- Holds two small lamp boards behind the eyes of a robot's face. A fitter must be able to draw it out of the face backward, boards and all, once the face is off the post that carries the head.
- Datum: the rear face of a 6 mm bulkhead in the head, at the point midway between the eyes.
- The bulkhead has a window 130 mm wide and 90 mm high, its centre 7 mm above the datum. M3 threads lie 76 mm to each side, 18 mm above and below.
- Boards: 36 mm wide, 66 mm high, upright, centred 39 mm to each side. Their backs stand 79 mm ahead of the datum.
- Each board has two 3.2 mm holes: one 28 mm below its centre, one 28 mm above and 12 mm toward the robot's right.
- Load: a few grams and the shaking of a drive over tiles.
- Quantity: 150 a year.

The boards sit far in front of the bulkhead but have to leave through its window. A hat section does that: its feet stay behind the bulkhead, and its crown reaches forward through the window.

The hat is 124 mm wide and 68 mm high, so it passes with 3 mm at each side. The feet reach out to 84 mm from the middle, over the threads, with 3.4 mm holes for M3 screws that a driver reaches from behind.

It is laser-cut from 2 mm aluminium and folded, feet first. That is stiff enough for a few grams, and light.

The crown's front is 71 mm ahead of the bulkhead's rear face. Four 4.2 mm holes take pressed-in M3 standoffs, which stand 8 mm proud and put the boards at 79 mm. Pressed standoffs leave nothing loose behind the crown to hold. The hole pattern isn't mirrored, because both boards are the same piece.

CAD program (build123d, mm):

```python
"""Eye bracket. z = 0 is the rear face of its feet, 2 mm behind the brief's datum, and z points forward; x points to the robot's left, and y up from the middle of the eyes."""

from itertools import pairwise
from build123d import *

RIB = 6                     # thickness of the bulkhead
EYE_X = 39
EYE_Z = 1501
CLEAR = {3: 3.4, 4: 4.5, 5: 5.5, 6: 6.6}                    # clearance holes, ISO 273
STANDOFF_HOLE = 4.2


def corners(x, y):
    return [(x, y), (-x, y), (-x, -y), (x, -y)]


EYE_SIZE, EYE_HOLES, EYE_BRACKET_Y, EYE_BRACKET_HALF, EYE_FOOT, EYE_BRACKET_T = (36, 66), [(0, -28), (-12, 28)], -68, 60, 84, 2
EYE_FOOT_Y = RIB / 2 + EYE_BRACKET_T
EYE_FEET = [(x, EYE_Z + z) for x, z in corners(76, 18)]


def facing(y):
    """A plane across Y whose own x and y are the part's X and Z; it looks toward -Y, which is down in the robot."""
    return Plane.XZ.offset(-y)


def folded(line, t, r=None):
    """The section of a sheet, t thick, along a middle line with square bends of inner radius r (t if left out)."""
    line, r = [Vector(*p) for p in line], r or t
    ways = [(b - a).normalized() for a, b in pairwise(line)]
    lefts = [Vector(-w.Y, w.X) * t / 2 for w in ways]
    shifts = [lefts[0], *(a + b for a, b in pairwise(lefts)), lefts[-1]]
    with BuildSketch() as sheet:
        Polygon(*[p - s for p, s in zip(line, shifts)], *[p + s for p, s in zip(line, shifts)][::-1], align=None)
        for p, shift, (a, b) in zip(line[1:], shifts[1:], pairwise(ways)):
            inward = shift * a.cross(b).Z
            fillet(sheet.vertices().sort_by_distance(p + inward)[0], r)
            fillet(sheet.vertices().sort_by_distance(p - inward)[0], r + t)
    return sheet.sketch


def hat(half, height, foot, t):
    """A hat section on y = 0: half and height inside, feet out to foot."""
    right = [(half + t / 2, height + t / 2), (half + t / 2, t / 2), (foot, t / 2)]
    return folded([(-x, y) for x, y in right[::-1]] + right, t)


EYE_BOARD_HOLES = [(side * EYE_X + u, EYE_Z + v) for side in (1, -1) for u, v in EYE_HOLES]

t = EYE_BRACKET_T
with BuildPart() as bracket:
    extrude(facing(0) * hat(EYE_BRACKET_HALF, EYE_FOOT_Y - EYE_BRACKET_Y - t, EYE_FOOT, t), EYE_SIZE[1] / 2 + 1, both=True)
    with Locations(*[(x, z - EYE_Z) for x, z in EYE_FEET]):
        Hole(CLEAR[3] / 2, 2 * t)
    with Locations(*[(x, z - EYE_Z) for x, z in EYE_BOARD_HOLES]):
        Hole(STANDOFF_HOLE / 2, 100)

result = bracket.part
```
